This is the upper skin of a 249 g folding quadcopter. Datum: x from the centreline, y aft of the front rotor line, z above ground, in mm.

- Meets the nose, a separate moulding with a 1.3 mm front wall, ahead of y = -22 and the frame behind it, both at z = 43. Half widths there: 15.5 at y = -40, 29.6 at -17, 24.6 at 48, 21.8 at 113.
- Lands on a deck at z = 44. 1.4 mm thread-forming screws rise to z = 47.4 at (±20.2, 13) and (±19.7, 90).
- Front arms turn about (±29, 34), and fold aft by 118° to lie along the body. Their knuckles fill z = 43 to 51; 7.8 mm beams rise to 55 from 7 mm out. On the knuckles lie a hinge plate and the arms' stops, which reach 5 mm out from the axis and up to z = 52.5. Hinge pins end at z = 54. The arms' wires, up to 1.4 mm thick, enter just ahead of the knuckles at z = 45 to 48.
- Cover wiring up to z = 56 at y = 58.
- Two 9 mm round keys at (±21.2, -24).
- Keep the door's 2.2 mm pins, axis y = 110.9, z = 41.3, in slots open upward.
- The open door bears on the tail at z = 46.5 with 12 N.
- Rear propellers sweep 122 mm circles about (±78, 127); over the tail their blades stay above z = 50.
- 50,000 a year, outdoors.

The shell has to be light, cover everything and leave the arms free. It is injection moulded in PC-ABS with walls of about 0.9 mm, parted at the seam.

A hood of 6.3 mm radius covers each hinge and stays inside the beam, which starts 7 mm out. A window up to z = 51.2 lets the knuckle turn and the wires in. A slide on each side forms the skirt under the hood's fairing.

Four 3.2 mm bosses reach down to the deck, so the screws come from below and none shows on top. Their 1.1 mm pilots are 4.4 mm deep and take 3.4 mm of screw, of which 2.3 mm is full thread and the rest its point. Ribs tie the bosses to the skirt.

Two tabs hang 0.5 mm below the seam at the tail and close the slots 0.1 mm above the door's pins. Two more locate the front end inside the nose. The tail falls to about z = 45 at the sides, some 5 mm under the rear blades. The key holes are 9.3 mm.

The model, in CadQuery:

```python
"""Top shell."""

import cadquery as cq
from math import cos, hypot, radians, sin, tan

ROOF = 0.92
DRAFT = 0.8
PLAY = 0.1
SCREW_PILOT = 1.1
SCREW_BOSS = 3.2
FRONT_SPLIT = 40
SEAM = 43
TAIL = 113
BODY_ROWS = [
    (-40, 15.5, 44.2, 9, 44.7, 0.05, -38.4, 14.5),
    (-39, 18.5, 44.6, 11, 45.3, 0.05, -37.7, 17),
    (-36.5, 21.5, 45.2, 13, 46.4, 0.08, -35.6, 19.5),
    (-31, 26, 46.5, 16, 48.3, 0.1, -30.7, 22.7),
    (-24, 29.2, 48.4, 17.8, 50.4, 0.12, -24, 24.6),
    (-17, 29.6, 49.8, 18.3, 52.4, 0.15, -17, 24.9),
    (0, 27.7, 52.3, 18.4, 55.7, 0.7, 0, 24.7),
    (20, 25.5, 54.6, 18.2, 58.2, 0.8, 20, 24.4),
    (48, 24.6, 57, 17.2, 60.6, 0.8, 48, 23.8),
    (68, 23.6, 56.8, 16, 61.3, 0.8, 68, 23.1),
    (84, 23.6, 53, 15, 58.5, 0.8, 84, 23.1),
    (98, 23.4, 45, 13.5, 51.2, 0.8, 98, 22.9),  # the tail falls away under the rear discs
    (108, 22.9, 44.5, 12.5, 48, 0.6, 107.8, 22.4),
    (TAIL, 21.8, 44.5, 12.5, 47.2, 0.3, TAIL - 0.5, 21.4),
]
CROWN = 0.03
PANEL_EDGE = 0.8
END_LEAN = 0.03
KEY_AT = (21.2, -24)
KEY_D = 9
NECK_VENT = (22.4, 23.7, 17.5, 23)
SHELL_SCREWS = [(20.2, 13), (19.7, 90)]
DOOR_HALF = 18.5
DOOR_AXIS = (110.9, 41.3)
DOOR_PIN = 2.2
DECK_T = 1
DECK = SEAM + DECK_T
ARM_H = 15
FRONT_HINGE = (29, 34)
SHOULDER_R, SHOULDER_TOP, SHOULDER_FAIRING = 6.3, 57, 27
PLATE_Z = 51
FAIRING_Z = FRONT_SPLIT + ARM_H + 0.3


def slope(angle):
    return tan(radians(angle))


def oblong(u0, u1, v0, v1, bottom, top, draft=0):
    """A block over u0..u1, v0..v1; with draft it narrows toward the top."""
    return (
        cq.Workplane("XY", origin=((u0 + u1) / 2, (v0 + v1) / 2, bottom))
        .rect(u1 - u0, v1 - v0)
        .extrude(top - bottom, taper=draft)
    )


def on_both_sides(body):
    return body.mirror("YZ", (0, 0, 0), union=True)


def stations(count=44):
    """BODY_ROWS at closer steps, on curves that never overshoot them."""
    steps = [hypot(b[0] - a[0], b[1] - a[1]) ** 0.7 for a, b in zip(BODY_ROWS, BODY_ROWS[1:])]
    rates = [[(v - u) / step for u, v in zip(a, b)] for a, b, step in zip(BODY_ROWS, BODY_ROWS[1:], steps)]
    slopes = [rates[0], *([2 * p * q / (p + q) if p * q > 0 else 0 for p, q in zip(a, b)] for a, b in zip(rates, rates[1:])), rates[-1]]
    rows = []
    for i in range(count):
        run, k = i * sum(steps) / (count - 1), 0
        while k < len(steps) - 1 and run > steps[k]:
            run, k = run - steps[k], k + 1
        t, h = run / steps[k], steps[k]
        rows.append([(1 + 2 * t) * (1 - t) ** 2 * a + t * (1 - t) ** 2 * h * p + t * t * (3 - 2 * t) * b + t * t * (t - 1) * h * q
                     for a, b, p, q in zip(BODY_ROWS[k], BODY_ROWS[k + 1], slopes[k], slopes[k + 1])])
    return rows


def neighbours(rows):
    return zip([rows[0], *rows[:-1]], rows, [*rows[1:], rows[-1]])


def canopy(wall=0.0):
    """The body above the seam: skirt, rounded edge, sloping flank and crowned centre panel. With a wall, the room inside it."""
    line, bezier = cq.Edge.makeLine, cq.Edge.makeBezier
    sections = []
    for before, (y, half, edge, panel, top, step, *_), after in neighbours(stations()):
        run = after[0] - before[0]
        half -= wall * min(hypot(1.06, (after[1] - before[1]) / run), 3)
        foot = top - CROWN * panel - step
        drop = wall * min(hypot(1, (after[4] - before[4]) / run, (foot - edge) / (half - panel)), 1.25)
        edge, top, foot, low = edge - drop, top - drop, foot - drop, SEAM - 2 * wall
        panel -= 0.5 * wall
        corner, crease = cq.Vector(half - 0.03 * (edge - SEAM), edge), cq.Vector(panel + PANEL_EDGE, foot)
        rim = cq.Vector(half + 0.03 * (SEAM - low), low)
        blend = min(0.6 * (edge + drop - SEAM), 2) * (1 - 0.35 * wall)
        right = [
            rim,
            corner + (rim - corner).normalized() * blend,
            corner,
            corner + (crease - corner).normalized() * blend,
            crease,
            cq.Vector(panel, foot + step),
        ]
        lean = END_LEAN * (1 - 2 * (y - BODY_ROWS[0][0]) / (TAIL - BODY_ROWS[0][0]))
        r = [cq.Vector(p.x, y + lean * (p.y - SEAM), p.y) for p in right]
        l = [cq.Vector(-p.x, p.y, p.z) for p in r]
        crown = top + CROWN * panel
        peak = cq.Vector(0, y + lean * (crown - SEAM), crown)
        sections.append(cq.Wire.assembleEdges([
            line(r[0], r[1]),
            bezier(r[1:4]),
            line(r[3], r[4]),
            line(r[4], r[5]),
            bezier([r[5], peak, l[5]]),
            line(l[5], l[4]),
            line(l[4], l[3]),
            bezier(l[3:0:-1]),
            line(l[1], l[0]),
            line(l[0], r[0]),
        ]))
    return cq.Workplane(obj=cq.Solid.makeLoft(sections))


def shoulder_block(bottom, top, inset=0.0, root=19, fairing=90):
    """Round the right front hinge; its rear edge runs in to the body at the fairing's angle."""
    (x, y), r = FRONT_HINGE, SHOULDER_R - inset
    rear_x, rear_y = x + r * cos(radians(fairing)), y + r * sin(radians(fairing))
    return (
        cq.Workplane("XY", origin=(0, 0, bottom))
        .moveTo(x, y - r)
        .threePointArc((x + r, y), (rear_x, rear_y))
        .lineTo(root, rear_y + (rear_x - root) * slope(90 - fairing))
        .lineTo(root, y - r)
        .close()
        .extrude(top - bottom, taper=2)
    )


def shoulder(wall=0.0):
    """The top shell's hood over the right front hinge."""
    x, y = FRONT_HINGE
    above = (
        cq.Workplane(cq.Plane(origin=(x, y, SHOULDER_TOP - wall), normal=(0.06, -0.045, 1)))
        .rect(100, 100)
        .extrude(20)
    )
    hood = shoulder_block(PLATE_Z - wall, SHOULDER_TOP + 4, wall, fairing=90 if wall else SHOULDER_FAIRING).cut(above)
    if not wall:
        hood = (
            hood.faces(">Z").edges("not <X").fillet(0.7)
            .cut(oblong(0, 40, y + 3, TAIL, PLATE_Z, FAIRING_Z))  # the folded arm lies under the fairing
            .union(shoulder_block(PLATE_Z, FAIRING_Z, 0.02))
        )
    return hood


def arm_window():
    y = FRONT_HINGE[1]
    return (
        cq.Workplane("YZ", origin=(22, 0, 0))
        .polyline([(y - 9, SEAM - 1), (y + 7.5, SEAM - 1), (y + 7.2, PLATE_Z + 0.2), (y - 8.5, PLATE_Z + 0.2)])
        .close()
        .extrude(18)
        .edges("|X").edges(">Z").edges(">Y").fillet(0.6)
        .edges("|X").edges(">Z").edges("<Y").fillet(1.2)
    )


door_keeper = (DOOR_HALF + 0.3, DOOR_HALF + 1.4, DOOR_AXIS[0] - 0.7, DOOR_AXIS[0] + 0.7)
nose_tab = (8, 12, BODY_ROWS[0][0] + 1.5, BODY_ROWS[0][0] + 2.5)

room = (
    canopy(ROOF)
    .intersect(oblong(-40, 40, BODY_ROWS[0][0] + 1, TAIL - 1, SEAM - 1, 70, draft=1.7))
    .union(on_both_sides(shoulder(1)))
)
for x, y in SHELL_SCREWS:
    boss = cq.Solid.makeCone(
        SCREW_BOSS / 2, SCREW_BOSS / 2 + (62 - DECK) * slope(DRAFT), 62 - DECK, cq.Vector(x, y, DECK)
    )
    room = room.cut(on_both_sides(cq.Workplane(obj=boss)))
for x, y in SHELL_SCREWS:  # ribs tie the bosses to the skirt
    room = room.cut(on_both_sides(oblong(x, x + 9, y - 0.45, y + 0.45, DECK + 0.5, 62, draft=-0.6)))
for tab in (door_keeper, nose_tab):
    room = room.cut(on_both_sides(oblong(*tab, SEAM - 2, 50)))

part = canopy().union(on_both_sides(shoulder())).cut(room)
for tab in (door_keeper, nose_tab):
    part = part.union(on_both_sides(oblong(*tab, DOOR_AXIS[1] + DOOR_PIN / 2 + PLAY, SEAM)))

pilots = cq.Workplane("XY", origin=(0, 0, DECK)).pushPoints(SHELL_SCREWS).circle(SCREW_PILOT / 2).extrude(4.4)
key_hole = cq.Workplane("XY", origin=(0, 0, DECK)).center(*KEY_AT).circle((KEY_D + 0.3) / 2).extrude(60 - DECK)
neck_vent = oblong(*NECK_VENT, 50, 60).edges("|Z").fillet(0.6)
part = (
    part.cut(on_both_sides(arm_window()))
    .cut(on_both_sides(pilots))
    .cut(on_both_sides(key_hole))
    .cut(on_both_sides(neck_vent))
)

result = part
```
